The large wheel of a one-stage reduction, 4.6 to 1, on a locomotive axle. Datum: the front end of its seat, z toward the rear.

- Mates with a 20-tooth pinion, module 1.5, 20° pressure angle, at z = −2 to 12 mm. Centres 84 mm, with an error of up to 0.2 mm.
- Axle seat 20.01 mm, from a 26 mm spacer at z = 0 to a 28 mm shoulder at z = 17 mm. The hub passes on a 25 kN clamp force.
- Key 6 mm wide and 14 mm long, standing 2.5 mm out of the axle.
- 23.6 N m peak, 543 rpm, both directions, in grease.
- Room: radius 76 mm; a fixed wall at z = 13.5 mm with a 38 mm hole round the axle; a fixed boss in front, at z = −1.5 mm.
- The axle is unsprung, so weight matters.
- 40 a year.

The ratio asks for 20 × 4.6 = 92 teeth, which gives a 138 mm pitch circle and a 141 mm tip circle. That leaves 5.5 mm to the case. Each tooth is thinned by 0.09 mm; with the same on the pinion, the 0.18 mm of backlash covers the 0.15 mm that a 0.2 mm centre error takes.

The face is 12 mm wide. The peak tooth force of 23.6 / 0.069 = 342 N makes about 43 MPa at the root. C45 is hobbed, and the teeth are induction hardened against wear.

The toothed disc ends 1.5 mm before the wall. Only the 32 mm hub runs on, through the hole to the shoulder, 17 mm long in all, so the clamp force stays in the hub.

Six 30 mm holes on a 96 mm circle remove 0.4 kg. They leave 18 mm between holes and about 4 mm under the tooth roots, slightly more than a tooth's height.

The part in CadQuery (millimetres):

```python
"""Gear."""

import math
import cadquery as cq

LEAD_IN = 0.5
MODULE, PRESSURE_ANGLE = 1.5, 20
GEAR_TEETH = 92
TOOTH_THINNING = 0.09  # each wheel: 0.18 of backlash bears 0.2 of error in the centres
GEAR_FACE, GEAR_HUB_D, GEAR_L = 12, 32, 17
GEAR_HOLES, GEAR_HOLE_D, GEAR_HOLE_PCD = 6, 30, 96  # lightening holes
GEAR_KEY = (6, 14, 3.5, 2.8)  # DIN 6885: width, length, depth in shaft and in hub
AXLE_D = 20


def polar(radius, angle, x=0):
    return (x + radius * math.cos(math.radians(angle)), radius * math.sin(math.radians(angle)))


def tip_d(teeth):
    return MODULE * (teeth + 2)


def toothed_outline(teeth):
    """Involute teeth with rounded roots; the first tooth points along x."""
    pressure = math.radians(PRESSURE_ANGLE)
    pitch_r, tip_r = MODULE * teeth / 2, tip_d(teeth) / 2
    base_r, root_r = pitch_r * math.cos(pressure), pitch_r - 1.25 * MODULE
    form_r = max(base_r, root_r + 0.3 * MODULE)

    def half_angle(radius):
        roll = math.acos(base_r / radius)
        on_pitch = (math.pi * MODULE / 2 - TOOTH_THINNING) / (2 * pitch_r)
        return math.degrees(on_pitch + math.tan(pressure) - pressure - math.tan(roll) + roll)

    flank = [(r, half_angle(r)) for r in [form_r + (tip_r - form_r) * k / 4 for k in range(5)]]
    root_angle = min(flank[0][1] + math.degrees(0.3 * MODULE / root_r), 170 / teeth)
    knee = (root_r + 0.3 * (form_r - root_r), flank[0][1] + 0.3 * (root_angle - flank[0][1]))

    outline = cq.Workplane("XY").moveTo(*polar(root_r, -root_angle))
    for middle in [k * 360 / teeth for k in range(teeth)]:
        rising = [polar(r, middle - a) for r, a in flank]
        falling = [polar(r, middle + a) for r, a in reversed(flank)]
        outline = (
            outline.threePointArc(polar(knee[0], middle - knee[1]), rising[0])
            .spline(rising[1:], includeCurrent=True)
            .threePointArc(polar(tip_r, middle), falling[0])
            .spline(falling[1:], includeCurrent=True)
            .threePointArc(polar(knee[0], middle + knee[1]), polar(root_r, middle + root_angle))
            .threePointArc(
                polar(root_r, middle + 180 / teeth),
                polar(root_r, middle + 360 / teeth - root_angle),
            )
        )
    return outline.close()


# toothed disc with its hub and bore
gear = (
    toothed_outline(GEAR_TEETH)
    .extrude(GEAR_FACE)
    .faces(">Z")
    .workplane()
    .circle(GEAR_HUB_D / 2)
    .extrude(GEAR_L - GEAR_FACE)
    .faces(">Z")
    .workplane()
    .hole(AXLE_D)
)

# lead-ins: hub and bore at the top, bore alone at the bottom
gear = gear.faces(">Z").edges().chamfer(LEAD_IN)
gear = gear.edges(
    cq.selectors.BoxSelector((-AXLE_D, -AXLE_D, -1), (AXLE_D, AXLE_D, 1), boundingbox=True)
).chamfer(LEAD_IN)

# hub keyway
keyway_reach = AXLE_D / 2 + GEAR_KEY[3]
gear = (
    gear.faces(">Z")
    .workplane()
    .moveTo(keyway_reach / 2, 0)
    .rect(keyway_reach, GEAR_KEY[0])
    .cutBlind(-GEAR_L)
)

gear = (
    gear.faces(">Z")
    .workplane()
    .polarArray(GEAR_HOLE_PCD / 2, 180 / GEAR_HOLES, 360, GEAR_HOLES)
    .hole(GEAR_HOLE_D)
)

result = gear
```
